This plate hangs under a drone and holds whatever it carries, up to 6.4 kg. In a hard landing at 9 g that pulls with about 560 N.

From the plate's centre, nose at −x: four posts with M4 threads come down at (±50, ±68) mm. Loads bolt on from below with M4 screws at (±50, ±50), into press-in nuts with a 5.4 mm shank. One of the loads is a camera mount whose top stands up through the plate. That top is a square set cornerwise, with its rounded tips 59 mm out on the x and y axes and its sides 44.5 mm from the centre, and it sways by 2 mm on soft mounts.

A downward laser beam passes in front, so stay behind x = −90. Open to the weather. Thirty a year.

The load nuts sit 18 mm inboard of the posts, so each corner of the plate works as a short beam. At 560 N a corner carries 140 N, and 140 × 18 = 2,520 N mm. Counting only a 40 mm wide strip, 2 mm thick and less the nut's hole, that gives about 110 MPa, under half the yield of 6061-T6.

The plate is 140 × 152 mm, which leaves 20 mm beside the nuts' centres and 8 mm beyond the posts' centres at the ends.

The opening is a square set cornerwise like the camera mount's top, with its sides 47.4 mm from the centre and its rounded tips 62 mm out. That clears the mount by nearly 3 mm, more than its sway. A round hole to pass those tips would come within 9 mm of the nuts' centres; this one leaves 23 mm. All of it is flat, so I laser-cut it and ream the nuts' holes.

The model, in FreeCAD:

```python
"""Payload plate."""

import FreeCAD as App
import Part
from FreeCAD import Vector

CLEAR = {3: 3.4, 4: 4.5, 5: 5.5, 6: 6.6}
CLINCH_NUTS = {3: (4.2, 6.3, 1.5), 4: (5.4, 7.9, 2)}  # shank, body, height
PAYLOAD_T = 2
PAYLOAD_SIZE = (140, 152)
PAYLOAD_OPENING = (67, 11)
PAYLOAD_SQUARE = 100  # four M4 nuts take the camera mount, or another load in its place
PAYLOAD_NUTS = [(x * PAYLOAD_SQUARE / 2, y * PAYLOAD_SQUARE / 2) for x in (-1, 1) for y in (-1, 1)]
PAYLOAD_POSTS = [(x, y) for x in (-50, 50) for y in (-68, 68)]


def round_corners(solid, radius):
    """Fillet the upright edges of a plain prism."""
    upright = [e for e in solid.Edges if e.BoundBox.ZLength > PAYLOAD_T / 2]
    return solid.makeFillet(radius, upright)


def circles(points, diameter):
    """Cutters for round holes through the plate."""
    return [Part.makeCylinder(diameter / 2, PAYLOAD_T + 2, Vector(x, y, -1)) for x, y in points]


def diamond(reach, corner):
    points = [(reach, 0), (0, reach), (-reach, 0), (0, -reach), (reach, 0)]
    outline = Part.makePolygon([Vector(x, y, 0) for x, y in points])
    prism = Part.Face(outline).extrude(Vector(0, 0, PAYLOAD_T + 2))
    return round_corners(prism, corner).translated(Vector(0, 0, -1))


width, depth = PAYLOAD_SIZE
plate = round_corners(Part.makeBox(width, depth, PAYLOAD_T, Vector(-width / 2, -depth / 2, 0)), 24)
plate = plate.cut(diamond(*PAYLOAD_OPENING))
plate = plate.cut(circles(PAYLOAD_NUTS, CLINCH_NUTS[4][0]))
plate = plate.cut(circles(PAYLOAD_POSTS, CLEAR[4]))

result = plate
Part.show(result)
```
